- Carries the solder wire's needle beside a soldering iron, and can be turned round the iron to aim it.
- Datum: the iron's axis, with heights above the tip's point.
- Collar to grip: stainless, 20 diameter, from 66 to 80 up.
- A block hangs under this part, its top at 70. It reaches from -43 to -21 across and from -16 to +6 front to back, and is held by two M3 screws from below at (-39, -11) and (-25, -11).
- A rod of 5 diameter passes upward at (-33, 0) and must slide freely.
- Load: if the wire jams, 16 N pushes the needle away from the tip, 60° from the iron's axis. That makes about 1 N m at the collar.
- Temperature: about 220 °C at the hottest setting (estimate).
- The clamp screw has to be reached from the front.
- 150 a year.

Gripping a round collar at any angle asks for a split ring, and the block for a flat arm beside it. Both fit in one plate, 7 thick, milled from 6061. It sits from 70 to 77, within the collar's 14 of height.

The bore is 20. A slit of 2.4 runs out between two ears on the side away from the arm, and one M3 screw draws them together, 16 from the axis. The front ear has the clearance hole and the rear one the thread, so the key comes from the front. About 4 of metal is left at the back of the ring, which lets it close.

The arm repeats the block's outline at its end. It has two M3 threads through its full 7 and a 5.2 hole that lets the rod pass.

At 220 °C this alloy slowly loses its temper. The load is small, so I accept that, but the screw's grip should be checked after long running at the hottest setting.

The part in CadQuery (millimetres):

```python
"""Angle clamp."""

import cadquery as cq

CLEAR = {3: 3.4, 4: 4.5, 5: 5.5, 6: 6.6, 8: 9}
COLLAR_D = 20
ANGLE_CLAMP_Z = 70
ANGLE_CLAMP_T = 7
ANGLE_SCREWS = [(-39, -11), (-25, -11)]
ANGLE_CLAMP_X = 16
ROD_X = -33

low, mid = ANGLE_CLAMP_Z, ANGLE_CLAMP_Z + ANGLE_CLAMP_T / 2

# corners (x, y, radius)
outline = [(-43, -16, 2), (8, -16, 6), (12, -7, 2.2), (20, -7, 1), (20, 7, 1), (12, 7, 2.2), (7, 14, 6), (-10, 14, 6), (-20, 6, 6), (-43, 6, 2)]

clamp = (
    cq.Workplane("XY", origin=(0, 0, low))
    .polyline([(x, y) for x, y, radius in outline])
    .close()
    .extrude(ANGLE_CLAMP_T)
)
for x, y, radius in outline:
    clamp = clamp.edges(cq.selectors.NearestToPointSelector((x, y, mid))).fillet(radius)

top = cq.Workplane("XY", origin=(0, 0, low + ANGLE_CLAMP_T))
cross = cq.Workplane("XZ", origin=(ANGLE_CLAMP_X, 0, mid))

clamp = (
    clamp.copyWorkplane(top)
    .pushPoints([(0, 0)])
    .hole(COLLAR_D)
    .pushPoints([(10, 0)])
    .rect(20, 2.4)
    .cutBlind(-ANGLE_CLAMP_T)
    .pushPoints([(ROD_X, 0)])
    .hole(5.2)
    .pushPoints(ANGLE_SCREWS)
    .hole(3)
    .copyWorkplane(cross)
    .circle(CLEAR[3] / 2)
    .cutBlind(7)
    .copyWorkplane(cross)
    .circle(3 / 2)
    .cutBlind(-7)
)

result = clamp
```
